A linear carriage has to tell its controller where it is by breaking the beams of slot sensors that stand in a row along its path. Two carriages use the same flag, so 600 are needed a year. Datum: the carriage's side face (y = 0, outward) and the line of two M3 threads in it, 9 mm apart (z = 0).

- Sensor slots: open at the top, common gap from y = 5.2 to 9.7, slot bottom at z = −19.5, sensor top at z = −10.5. The sensor body fills the room from the carriage out to the slot below that top.
- The limit sensors trip 1.5 mm past the end of the stroke. They must stay tripped while the carriage runs on into its bumpers, up to 16 mm past the end.
- No load but its own inertia. Indoor air, some dust.

The blade has to come down into the slot from above, and the sensor body stands between the slot and the carriage. So the flag is a Z: a leg on the carriage, a step outward above the sensor, and a blade down into the gap. Laser-cut DC01 sheet, 1 mm thick, takes the two bends with a 1 mm inside radius and is zinc plated.

The step's underside lies at z = −8, 2.5 mm over the sensors. The blade sits at y = 7 to 8, with at least 1.7 mm to either side of the gap. It ends at z = −18, 1.5 mm above the slot's bottom, so it reaches 7.5 mm into the beam's slot.

Its width follows from the overrun: 16 − 1.5 = 14.5 mm must still cover the beam, and 16 mm does so with a little to spare. The leg is 26 mm wide and has two 3.4 mm holes.

The model, in CadQuery:

```python
"""Flag."""

import cadquery as cq

SIDES = (1, -1)
CLEARANCE = {3: 3.4, 4: 4.5, 5: 5.5, 6: 6.6}
FLAG_SHEET, FLAG_HOLES, FLAG_LEG, FLAG_JOG, FLAG_OUT = 1, 9, 26, 8, 7
FLAG_DROP = 18
FLAG_BLADE = 16  # it stays in a limit's beam until the bumpers are squeezed right down


def pair(spacing):
    """The two screws of a flag or sensor."""
    return [(side * spacing / 2, 0) for side in SIDES]


drop = FLAG_DROP
blade = FLAG_BLADE

t, jog = FLAG_SHEET, -FLAG_JOG

leg = (
    cq.Workplane("XY", origin=(0, 0, jog + 3 * t))
    .box(FLAG_LEG, t, 4.5 - (jog + 3 * t), centered=(True, False, False))
    .edges("|Y")
    .fillet(1)
)

# Right-angle bends with an inside radius of one thickness.
strip = (
    cq.Workplane("YZ")
    .moveTo(0, jog + 3 * t)
    .lineTo(0, jog + 2 * t)
    .tangentArcPoint((2 * t, jog), relative=False)
    .lineTo(FLAG_OUT - t, jog)
    .tangentArcPoint((FLAG_OUT, jog - t), relative=False)
    .lineTo(FLAG_OUT, -drop)
    .lineTo(FLAG_OUT + t, -drop)
    .lineTo(FLAG_OUT + t, jog - t)
    .tangentArcPoint((FLAG_OUT - t, jog + t), relative=False)
    .lineTo(2 * t, jog + t)
    .tangentArcPoint((t, jog + 2 * t), relative=False)
    .lineTo(t, jog + 3 * t)
    .close()
    .extrude(blade / 2, both=True)
    .faces("<Z")
    .edges("|Y")
    .fillet(1)
)

screws = cq.Workplane("XZ").pushPoints(pair(FLAG_HOLES)).circle(CLEARANCE[3] / 2).extrude(-t)

result = leg.union(strip).cut(screws)
```
